The housing of a vacuum's side brush drive carries motor and gears on three posts. Datum: motor axis, X towards the spindle, Z up from the open rim.

The motor stands at Z 13: 32 mm can, 6.2 mm pilot, M2.5 screws from inside at (−4.25, 7.36) and (4.25, −7.36).

Three 2 mm steel pins end at Z 12.1, at (6.24, 6.49), (13.63, −1.74) and (26, 0). Their wheels' radii are 7.05, 8.8 and 10.2 mm. The turning parts end at Z 8.45, 8.45 and 8.1, plus 0.15 mm play.

A 1.4 mm cover lies flush in the rim: end radii 15.45 and 13.05 mm, 5 mm tabs at X 19, 4.2 mm ear at (38.6, 0). Its 2 mm tapping screws stand there and at (19, ±12), (−11, 0).

Posts: Z 6, (11, ±18.2), (43.5, 0), 2.5 mm screws. The spindle pushes up with 50 N. Yearly: 200,000.

Everything here is about holding axes in place, in a part cheap enough for 200,000 a year. One ABS moulding does it, with 1.5 mm walls and all features drawn along Z.

Draft and moulding scatter would spoil the gear centres, so the pin seats are 2.08 mm bores with four crush ribs that grip the pin. Six ribs centre the motor's pilot and eight centre the cover. The pin bosses end 0.15 mm above the gears and so set their end play.

The rim steps from 1.5 to 1 mm thick, which leaves a ledge for the cover.

The deck drops by 3 mm beyond X 24.5, except round the third pin's end. The high part must reach that far, because the second wheel with its play would touch the lower ceiling.

The lugs are 6.6 mm across on necks 6.2 mm wide and 4 mm deep. The end lug's 23 N share bends its neck at under 5 MPa.

CAD program (CadQuery, mm):

```python
"""Housing."""

from math import acos, atan2, copysign, cos, degrees, dist, radians, sin, sqrt, tan
import cadquery as cq

SPINDLE_X = 26
MOTOR_END_R = 16.6
SPINDLE_END_R = 14.2
DECK_Z = 13
LOW_DECK_Z = 10
STEP_X = 24.5
NOSE_R = 3.5
NOSE_BOSS_D, NOSE_BOSS_H = 4.6, 0.6
EDGE_R, BLEND_R = 0.5, 0.3
SEAT_PLAY, SEAT_W, SEAT_H, SEAT_ARC = 0.2, 1, 1.8, 120
DRAFT, PIN_DRAFT = 1, 0.5
WALL = 1.5
LIP = 1  # stepped seam
RIB, ROOT_R = 0.9, 0.4
LEAD_IN = 0.3
CRUSH_RIB_D, CRUSH = 0.8, 0.03  # ribs that a pilot flattens as it goes in, so that it sits without play
LUG_D, LUG_HOLE = 6.6, 2.8
LUG_FOOT_Z, LUG_TOP_Z = 6, 11
LUG_WELL_D, LUG_WELL_DEPTH = 4.6, 2
LUG_NECK_L, LUG_NECK_W = 4.5, 6.2
LUG_PAD = 0.1  # the wall under each lug leans the other way for the mould
SIDE_LUG_X, SIDE_LUG_Y, END_LUG_X = 11, 18.2, 43.5
LUGS = [((SIDE_LUG_X, -SIDE_LUG_Y), -90), ((SIDE_LUG_X, SIDE_LUG_Y), 90), ((END_LUG_X, 0), 0)]
COVER_T = 1.4
COVER_PLAY = 0.15  # between the crush ribs
NOSE_PILOT_ANGLES, REAR_PILOT_ANGLES = (-80, -25, 25, 80), (95, 155, 205, 265)  # crush ribs in the seam
TAB_X, TAB_W, TAB_SLIT = 19, 5, 0.3
COVER_SCREW_Y, REAR_SCREW_X, NOSE_SCREW_X = 12, -11, 38.6  # three of the screws surround the spindle
NOSE_SCREW = (NOSE_SCREW_X, 0)
COVER_SCREWS = [(TAB_X, -COVER_SCREW_Y), (TAB_X, COVER_SCREW_Y), (REAR_SCREW_X, 0), NOSE_SCREW]
SCREW_BOSS_D = 4
SCREW_PILOT_END = 1.45
SCREW_FLOOR = 1.2
EAR_W = 4.2
# Toothing: teeth, module, shift
PINION, FIRST_WHEEL = (9, 0.5, 0.4), (27, 0.5, -0.4)
FIRST_PINION, SECOND_WHEEL = (10, 0.5, 0.4), (34, 0.5, -0.4)
SECOND_PINION, OUTPUT_WHEEL = (9, 0.6, 0.4), (32, 0.6, 0)
NYLON_SWELL = 0.06  # room in the second mesh for its wheel to grow in damp air
END_PLAY = 0.15  # at each end of a gear
SECOND_WHEEL_Z, SECOND_FACE = 6.25, 2.2
GEAR_BORE = 2.1
SECOND_ANGLE = 188  # from the spindle to the second gear
PIN_D = 2
PIN_SEAT_D = 2.08
PIN_FLOOR = 0.9
PIN_RIB_ANGLES = range(45, 360, 90)  # crush ribs in the housing's pin seats
PIN_BOSS_D = 4
SMALL_BUSH_L = 2
SMALL_BUSH_Z = 6.1
MOTOR_TURN = 30
CAN_D = 32
PILOT_D = 6.2
PILOT_PLAY = 0.15
MOTOR_PILOT_ANGLES = range(30, 360, 60)  # crush ribs round the motor's pilot
MOTOR_SCREW_CLEAR = 2.8
MOTOR_SCREW_SPAN = 17
CEILING_Z = DECK_Z - WALL
GEAR_TOP_Z = SECOND_WHEEL_Z + SECOND_FACE
PIN_TOP_Z = DECK_Z - PIN_FLOOR


def polar(centre, radius, angle):
    return centre[0] + radius * cos(radians(angle)), centre[1] + radius * sin(radians(angle))


def heading(a, b):
    return degrees(atan2(b[1] - a[1], b[0] - a[0]))


def centre_distance(pinion, wheel):
    pinion_teeth, module, pinion_shift = pinion
    wheel_teeth, _, wheel_shift = wheel
    return module * ((pinion_teeth + wheel_teeth) / 2 + pinion_shift + wheel_shift)


def apex(a, from_a, b, from_b):
    """The point left of the line a to b, at these distances from its ends."""
    base = dist(a, b)
    return polar(a, from_a, heading(a, b) + degrees(acos((from_a**2 + base**2 - from_b**2) / (2 * from_a * base))))


MOTOR_AT, SPINDLE_AT = (0, 0), (SPINDLE_X, 0)
SECOND_AT = polar(SPINDLE_AT, centre_distance(SECOND_PINION, OUTPUT_WHEEL) - (GEAR_BORE - PIN_D) / 2, SECOND_ANGLE)
FIRST_AT = apex(MOTOR_AT, centre_distance(PINION, FIRST_WHEEL),
                SECOND_AT, centre_distance(FIRST_PINION, SECOND_WHEEL) + NYLON_SWELL)
MOTOR_SCREWS = [polar(MOTOR_AT, MOTOR_SCREW_SPAN / 2, MOTOR_TURN + side * 90) for side in (1, -1)]


def boss(d, root_z, tip_z, at=(0, 0), draft=0):
    """A round boss, d across at its tip and wider at its root by the draft."""
    height = abs(tip_z - root_z)
    if draft:
        solid = cq.Solid.makeCone(d / 2 + height * tan(radians(draft)), d / 2, height)
    else:
        solid = cq.Solid.makeCylinder(d / 2, height)
    plane = cq.Plane((*at, root_z), (1, 0, 0), (0, 0, tip_z - root_z))
    return cq.Workplane(obj=solid.moved(cq.Location(plane)))


def bore(d, mouth_z, end_z, at=(0, 0), draft=0, lead_in=0):
    """The tool for a hole, d across at its end, with a 45 degree lead-in at its mouth."""
    tool = boss(d, mouth_z, end_z, at, draft)
    if lead_in:
        lead_end_z = mouth_z + copysign(2 * lead_in, end_z - mouth_z)
        tool = tool.union(boss(d - 2 * lead_in, mouth_z, lead_end_z, at, draft=45))
    return tool


def crush_ribs(centre, pilot_r, angles, root_z, mouth_z):
    """Round ribs in a seat's wall, which grip a pilot of this radius; their ends at the mouth are its lead-in."""
    lead_z = mouth_z + (LEAD_IN if mouth_z < root_z else -LEAD_IN)
    ribs = cq.Workplane()
    for angle in angles:
        at = polar(centre, pilot_r - CRUSH + CRUSH_RIB_D / 2, angle)
        ribs = ribs.union(boss(CRUSH_RIB_D, root_z, lead_z, at))
        ribs = ribs.union(boss(CRUSH_RIB_D - 2 * LEAD_IN, lead_z, mouth_z, at, draft=45))
    return ribs


def edges_at(body, z):
    """The level edges at this height."""
    return body.edges().filter(lambda edge: all(abs(p.z - z) < 0.01 for p in edge.positions([0, 0.5, 1])))


def circles_at(body, z, *centres):
    """The round edges about these centres."""
    rounds = edges_at(body, z).filter(lambda edge: edge.geomType() == "CIRCLE")
    return rounds.filter(lambda edge: any(dist(edge.arcCenter().toTuple()[:2], at) < 0.01 for at in centres))


def case_outline(z, inset=0):
    """The case in plan: a round end about each main axis, joined by tangents."""
    lean = degrees(acos((MOTOR_END_R - SPINDLE_END_R) / SPINDLE_X))
    rear_r, front_r = MOTOR_END_R - inset, SPINDLE_END_R - inset
    return (
        cq.Workplane("XY", origin=(0, 0, z))
        .moveTo(*polar(MOTOR_AT, rear_r, lean))
        .threePointArc((-rear_r, 0), polar(MOTOR_AT, rear_r, -lean))
        .lineTo(*polar(SPINDLE_AT, front_r, -lean))
        .threePointArc((SPINDLE_X + front_r, 0), polar(SPINDLE_AT, front_r, lean))
        .close()
    )


def lug_necks(z, height):
    """The necks of the three lugs."""
    neck = (
        cq.Workplane("XY")
        .center(-LUG_NECK_L / 2, 0)
        .rect(LUG_NECK_L, LUG_NECK_W)
        .extrude(height, taper=DRAFT)
    )
    necks = cq.Workplane()
    for at, angle in LUGS:
        necks = necks.union(neck.rotate((0, 0, 0), (0, 0, 1), angle).translate((*at, z)))
    return necks


def stepped_body(inset=0):
    """The case's skin, or with an inset the room inside it."""
    high_deck = cq.Workplane("XY", origin=(0, 0, LOW_DECK_Z - inset))
    if inset:
        high_deck = high_deck.center(STEP_X - inset - CAN_D, 0).rect(2 * CAN_D, 2 * CAN_D)
    else:
        # The round nose runs into the step with a fillet on each side
        corner_r = 2 * EDGE_R
        corner_y = sqrt((NOSE_R + corner_r) ** 2 - (SPINDLE_X - STEP_X - corner_r) ** 2)
        touch_x, touch_y = polar(SPINDLE_AT, NOSE_R, heading(SPINDLE_AT, (STEP_X + corner_r, corner_y)))
        high_deck = (
            high_deck.moveTo(STEP_X - 2 * CAN_D, -CAN_D)
            .lineTo(STEP_X, -CAN_D)
            .lineTo(STEP_X, -corner_y)
            .tangentArcPoint((touch_x, -touch_y), relative=False)
            .threePointArc((SPINDLE_X + NOSE_R, 0), (touch_x, touch_y))
            .tangentArcPoint((STEP_X, corner_y), relative=False)
            .lineTo(STEP_X, CAN_D)
            .lineTo(STEP_X - 2 * CAN_D, CAN_D)
            .close()
        )
    decks = case_outline(0, -WALL).extrude(LOW_DECK_Z - inset).union(high_deck.extrude(DECK_Z, taper=DRAFT))
    body = case_outline(0, inset).extrude(DECK_Z - inset, taper=DRAFT).intersect(decks)
    body = edges_at(body, LOW_DECK_Z - inset).edges(">X").fillet(EDGE_R)
    return edges_at(body, DECK_Z - inset).fillet(EDGE_R)


flare = LUG_FOOT_Z * tan(radians(PIN_DRAFT))
pads = lug_necks(-LUG_FOOT_Z, LUG_FOOT_Z).intersect(
    case_outline(-LUG_FOOT_Z, -LUG_PAD - flare).extrude(LUG_FOOT_Z, taper=PIN_DRAFT)
)

housing = stepped_body().union(boss(NOSE_BOSS_D, DECK_Z, DECK_Z + NOSE_BOSS_H, SPINDLE_AT, DRAFT))
housing = edges_at(housing, DECK_Z + NOSE_BOSS_H).fillet(BLEND_R)

# Low rim of the motor seat
seat_r = CAN_D / 2 + SEAT_PLAY
seat_lean = SEAT_H * tan(radians(DRAFT))
seat = (
    cq.Sketch()
    .polygon([
        (seat_r, DECK_Z),
        (seat_r + SEAT_W, DECK_Z),
        (seat_r + SEAT_W - seat_lean, DECK_Z + SEAT_H),
        (seat_r + seat_lean, DECK_Z + SEAT_H),
        (seat_r, DECK_Z),
    ])
    .vertices(">Y")
    .fillet(BLEND_R)
)
housing = housing.union(
    cq.Workplane("XZ")
    .placeSketch(seat)
    .revolve(SEAT_ARC, (0, 0, 0), (0, 1, 0))
    .rotate((0, 0, 0), (0, 0, 1), -SEAT_ARC / 2)
)

# Lugs
housing = housing.union(lug_necks(LUG_FOOT_Z, LOW_DECK_Z - LUG_FOOT_Z))
housing = housing.union(pads.mirror("XY"))
for at, _ in LUGS:
    lug_tip_d = LUG_D - 2 * (LUG_TOP_Z - LUG_FOOT_Z) * tan(radians(DRAFT))
    housing = housing.union(boss(lug_tip_d, LUG_FOOT_Z, LUG_TOP_Z, at, DRAFT))
    housing = circles_at(housing, LUG_TOP_Z, at).fillet(BLEND_R)
    housing = housing.cut(bore(LUG_WELL_D, LUG_TOP_Z, LUG_TOP_Z - LUG_WELL_DEPTH, at, PIN_DRAFT))
    housing = housing.cut(bore(LUG_HOLE, LUG_FOOT_Z, LUG_TOP_Z, at, lead_in=LEAD_IN))

# Gear room and stepped seam; the notches for the cover's tabs pass the lip only, so the seam stays shut
housing = housing.cut(stepped_body(WALL))
housing = housing.cut(case_outline(0, LIP).extrude(COVER_T, taper=DRAFT))
tab_notches = (
    cq.Sketch()
    .push([(TAB_X, 0)])
    .rect(TAB_W + 2 * COVER_PLAY, 2 * MOTOR_END_R)
    .reset()
    .face(case_outline(0, LIP + COVER_PLAY / 2).val(), mode="s")
)
housing = housing.cut(cq.Workplane("XY").placeSketch(tab_notches).extrude(COVER_T + TAB_SLIT, taper=DRAFT))

# Notch under the end lug for the cover's ear
housing = housing.cut(
    cq.Workplane("XY")
    .center(*NOSE_SCREW)
    .rect(EAR_W, EAR_W + 2 * COVER_PLAY)
    .extrude(COVER_T, taper=DRAFT)
)

# Crush ribs in the seam centre the cover's bush under the spindle's pin
housing = housing.union(crush_ribs(SPINDLE_AT, SPINDLE_END_R - LIP - COVER_PLAY, NOSE_PILOT_ANGLES, COVER_T, 0))
housing = housing.union(crush_ribs(MOTOR_AT, MOTOR_END_R - LIP - COVER_PLAY, REAR_PILOT_ANGLES, COVER_T, 0))

# Bosses for the cover screws, the rear one tied to the wall by a rib
rib_foot_z = COVER_T + WALL
rib_foot = RIB / 2 - (CEILING_Z - rib_foot_z) * tan(radians(PIN_DRAFT))
housing = housing.union(
    cq.Workplane("YZ", origin=(REAR_SCREW_X, 0, 0))
    .polyline([(-rib_foot, rib_foot_z), (rib_foot, rib_foot_z), (RIB / 2, CEILING_Z), (-RIB / 2, CEILING_Z)])
    .close()
    .extrude(LIP - MOTOR_END_R - REAR_SCREW_X)
)
for at in COVER_SCREWS:
    root_z = (LOW_DECK_Z if at == NOSE_SCREW else DECK_Z) - SCREW_FLOOR
    housing = housing.union(boss(SCREW_BOSS_D, root_z, COVER_T, at, PIN_DRAFT))
    housing = housing.cut(bore(SCREW_PILOT_END, COVER_T, root_z, at, PIN_DRAFT, LEAD_IN))

# Bosses for the gear pins; each lead-in runs across the seat's crush ribs
for at, gear_top in ((FIRST_AT, GEAR_TOP_Z), (SECOND_AT, GEAR_TOP_Z), (SPINDLE_AT, SMALL_BUSH_Z + SMALL_BUSH_L)):
    mouth_z = gear_top + END_PLAY
    housing = housing.union(boss(PIN_BOSS_D, CEILING_Z, mouth_z, at, DRAFT))
    housing = housing.cut(bore(PIN_SEAT_D, mouth_z, PIN_TOP_Z, at))
    housing = housing.union(crush_ribs(at, PIN_D / 2, PIN_RIB_ANGLES, PIN_TOP_Z, mouth_z))
    housing = housing.cut(bore(PIN_D - 2 * LEAD_IN, mouth_z, mouth_z + 2 * LEAD_IN, at, draft=45))
housing = circles_at(housing, CEILING_Z, FIRST_AT, SECOND_AT).fillet(ROOT_R)

# Motor face
housing = housing.cut(bore(PILOT_D + PILOT_PLAY, DECK_Z, CEILING_Z, lead_in=LEAD_IN))
housing = housing.union(crush_ribs(MOTOR_AT, PILOT_D / 2, MOTOR_PILOT_ANGLES, CEILING_Z, DECK_Z - LEAD_IN))
for at in MOTOR_SCREWS:
    housing = housing.cut(bore(MOTOR_SCREW_CLEAR, CEILING_Z, DECK_Z, at))

result = housing
```
